Each of a cleaning robot's two drive wheels needs a hub, 100,000 a year. Measured outward from the wheel's inner edge, the 6 mm steel axle ends at 23.8 mm. It has two flats 4.4 mm apart over its last 9.4 mm and an M3 thread in its end, for a pan head screw 8 mm long. The axle's bearing boss, 15 mm thick, reaches out to 13.4 mm, and a felt ring of 13 × 6 × 2 mm on its end must be squeezed to about 1.4 mm. A rubber tyre with a bore of just under 53 mm covers 1.5 to 26 mm. The wheel carries 12 N and passes 0.55 N m at peak, among dust and hair.

The bearing has to sit inside the wheel, so the hub is a cup, open toward the robot and closed by a 2.4 mm web at its outer face. ABS takes the load. Six ribs stiffen the web.

The rim is 53 mm, so the tyre is stretched on, and a 56 mm flange keeps it from creeping inward.

A central boss reaches back to 14.8 mm, which leaves 1.4 mm for the felt. Its socket has two flats that carry the torque. The socket starts at the flats' own 4.4 mm and narrows at 0.3° a side, by 0.05 mm, so it grips tighter as the screw draws the hub on. A socket that starts 0.05 mm wide of each flat and narrows at 0.6° bears on the axle over only the inner 4.2 mm of its 9 mm: 3 × 550/(2 × 2.0² × 4.2) = 49 N/mm² at the edges, over the 45 N/mm² or so at which ABS yields. This one bears over all 9 mm, with 3 × 550/(2 × 2.0² × 9) = 23 N/mm² at the edges, within what ABS bears. The screw itself carries no torque.

The part in CadQuery (millimetres):

```python
"""Wheel hub. z = 0 at the inner edge of the rim."""

import cadquery as cq

WALL = 2.4
DRAFT = 0.6
CLEAR = 3.2
WHEEL_W = 26
RIM_D = 53
BEARING_END = 14.4
SHAFT_D = 5.96
SHAFT_FLAT = 2.2


def hub_socket(z0, z1, draft):
    """The hole for the axle's end; its two flats start at the axle's own size, so that they bear over their whole length."""
    base = cq.Workplane("XY", origin=(0, 0, z0))
    flats = base.rect(2 * SHAFT_FLAT, 2 * SHAFT_D).extrude(z1 - z0, taper=draft)
    return base.circle((SHAFT_D + 0.1) / 2).extrude(z1 - z0, taper=draft).intersect(flats)


r, seat, mouth = RIM_D / 2, WHEEL_W - WALL, BEARING_END + 0.4

profile = (
    cq.Sketch()
    .polygon([
        (r - 2.5, 0), (r + 1.5, 0), (r + 1.5, 1.5), (r + 0.3, 1.5), (r, WHEEL_W),
        (0, WHEEL_W), (0, mouth), (5.2, mouth), (5.3, seat), (r - 2.8, seat), (r - 2.5, 0),
    ])
    .vertices(cq.selectors.BoxSelector((r - 3.5, seat - 1, -1), (r + 1, WHEEL_W + 1, 1)))
    .fillet(1)
)

spoke_start, spoke_end = 4.5, r - 1.5
spokes = (
    cq.Workplane("XY", origin=(0, 0, seat))
    .polarArray((spoke_start + spoke_end) / 2, 0, 360, 6)
    .rect(spoke_end - spoke_start, 1.6)
    .extrude(-5, taper=DRAFT)
)

lead_in = (
    cq.Workplane("XZ")
    .polyline([(0, mouth), (3.3, mouth), (2, mouth + 0.6), (0, mouth + 0.6)])
    .close()
    .revolve(360, (0, 0, 0), (0, 1, 0))
)

hub = (
    cq.Workplane("XZ")
    .placeSketch(profile)
    .revolve(360, (0, 0, 0), (0, 1, 0))
    .union(spokes)
    .cut(hub_socket(mouth, seat + 0.2, 0.3))  # it narrows to 0.09 under the axle's flats
    .cut(lead_in)
    .cut(cq.Workplane("XY", origin=(0, 0, WHEEL_W)).circle((CLEAR + 0.1) / 2).extrude(-WALL, taper=1))
)

result = hub
```
